A fixed 60 mm fan has to draw air through the full width of a heat sink that never stands still. This part joins the two and carries the fan. Datum: fan axis and front face; y up, z toward the sink.
- Fan: 60 mm square, 57 mm bore, 4 mm holes on a 50 mm square, 60 g.
- Sink: end face 32 mm high, centre at y 1, at z 16 on average; its fins fill 109 mm of width. It orbits on a 1.5 mm radius in x and z and must never touch.
- Support: vertical edge of a steel plate at z 8, from y −46 to −36, with M4 threads at (±28, −41).
- A tray orbits overhead, with its underside at y 25 from z 9 on.
- Warm air up to about 80 °C in a fault, near mains wiring. 2,000 a year.

The shape goes from a round fan to a wide slot in under 16 mm, which is simple to mould and awkward in sheet. PC-ABS V0 resists flame; walls are 2 mm.

The slot is 109 × 34 mm and ends at z 13.5. That leaves 2.5 mm to the sink on average and 1 mm at the closest, so some air leaks in there. Along the top a lip runs on to z 17 and laps the sink's upper edge for most of the orbit, with about 1 mm of height to spare, which covers part of the gap.

From the 57 mm throat a cone closes in at 35°. Its top stays just below the overhead tray where that begins. The flange behind it takes the fan, with 5.2 mm holes for screws that go from the sink's side into the fan's frame. Two posts, 6 mm long, reach from the flange to the steel plate's edge, so two M4 screws hold duct and fan. The mould parts at the fan's face.

The part in build123d (millimetres):

```python
"""Fan duct. Leads from the whole width of the fins to the fan: y is up and z runs from the fan's face toward the sink."""

from math import radians, tan
from build123d import *

CUT = Mode.SUBTRACT


def four(x, y):
    return [(i * x, j * y) for j in (-1, 1) for i in (-1, 1)]


def pairs(x, *ys):
    return [(i * x, y) for y in ys for i in (-1, 1)]


DRAFT = 1
WALL = 3
BASE_Z = 6
POST_H = 38
FAN = 60
FAN_Y = 58
FAN_Z = 93
FAN_SCREWS = four(25, 25)
DUCT_WALL, DUCT_GAP, DUCT_LIP, FAN_THROAT, FUNNEL_ANGLE, FAN_SCREW_HOLE = 2, 2.5, 3.5, 57, 35, 5.2
DUCT_SCREW_X = 28
BED = (120, 116)
BED_Y = -8
BED_T = 10
WEB_H = 12
CARRIER_H = 9
SINK_W = 114
SINK_L = 84
SINK_H = 32
SINK_WALL = 2.5
CHASSIS_Z = BASE_Z + WALL
BED_Z = CHASSIS_Z + POST_H
CRANK_Z = BED_Z + BED_T
CARRIER_Z = CRANK_Z + WEB_H
SINK_Z = CARRIER_Z + CARRIER_H
CLEAR = {3: 3.4, 4: 4.5, 6: 6.6}


def slab(size, r, z0, z1, draft=0, at=(0, 0), mode=Mode.ADD):
    """A rounded rectangle from z0 to z1, which narrows by the draft."""
    with BuildSketch(Plane.XY.offset(z0)) as outline:
        with Locations(at):
            RectangleRounded(*size, r) if r else Rectangle(*size)
    return extrude(outline.sketch, z1 - z0, taper=draft, mode=mode)


def pegs(places, d, z0, z1, draft=0, mode=Mode.ADD, on=Location(), d1=None):
    """Round pegs from z0 to z1, which narrow by the draft, or to d1."""
    d1 = d - 2 * abs(z1 - z0) * tan(radians(draft)) if d1 is None else d1
    axis = Plane((0, 0, z0), z_dir=(0, 0, z1 - z0))
    peg = Solid.make_cylinder(d / 2, abs(z1 - z0), axis) if d1 == d else Solid.make_cone(d / 2, d1 / 2, abs(z1 - z0), axis)
    add([on * Pos(*p) * peg for p in places], mode=mode)


def holes(places, d, z0, z1, draft=0, on=Location(), d1=None):
    pegs(places, d, z0, z1, draft, CUT, on, d1)


def grown(size, by):
    return size[0] + 2 * by, size[1] + 2 * by


BED_BACK = Location((0, BED_Y + BED[1] / 2, BED_T / 2), (-90, 0, 0))
DUCT_L = FAN_Y - SINK_L / 2 - DUCT_GAP

t, mouth, middle = DUCT_WALL, (SINK_W - 2 * SINK_WALL, SINK_H + 2), SINK_Z + SINK_H / 2 - FAN_Z
screws, foot, top = pairs(DUCT_SCREW_X, BED_Z + BED_T / 2 - FAN_Z), BED_Z - FAN_Z, FAN / 2 + 1
with BuildPart() as duct:
    slab(grown(mouth, t + 0.3), 1 + t, 0, DUCT_L + DUCT_LIP, DRAFT, (0, middle))
    slab((2 * SINK_W, mouth[1] + 10), 0, DUCT_L + DUCT_LIP, DUCT_L, DRAFT, (0, middle - 4.9), CUT)  # a lip stays, and laps the sink's top
    slab((FAN + 7, top - foot), 3, 0, t, DRAFT, (0, (top + foot) / 2))
    pegs([(0, 0)], FAN_THROAT + t, t, DUCT_L, FUNNEL_ANGLE)
    for x, y in screws:
        reach = middle - mouth[1] / 2 - t / 2 - y
        slab((t, reach), 0, t, 7, DRAFT, (x * 1.12, y + reach / 2))
    pegs(screws, 9, t, FAN_Y - BED_BACK.position.Y, DRAFT)
    slab(mouth, 1, DUCT_L, t, DRAFT, (0, middle), CUT)
    holes([(0, 0)], FAN_THROAT, 0, DUCT_L - t, FUNNEL_ANGLE)
    holes(screws, CLEAR[4] + 0.2, DUCT_L, 0, 0.5)
    holes(FAN_SCREWS, FAN_SCREW_HOLE, t, 0, DRAFT)

result = duct.part
```
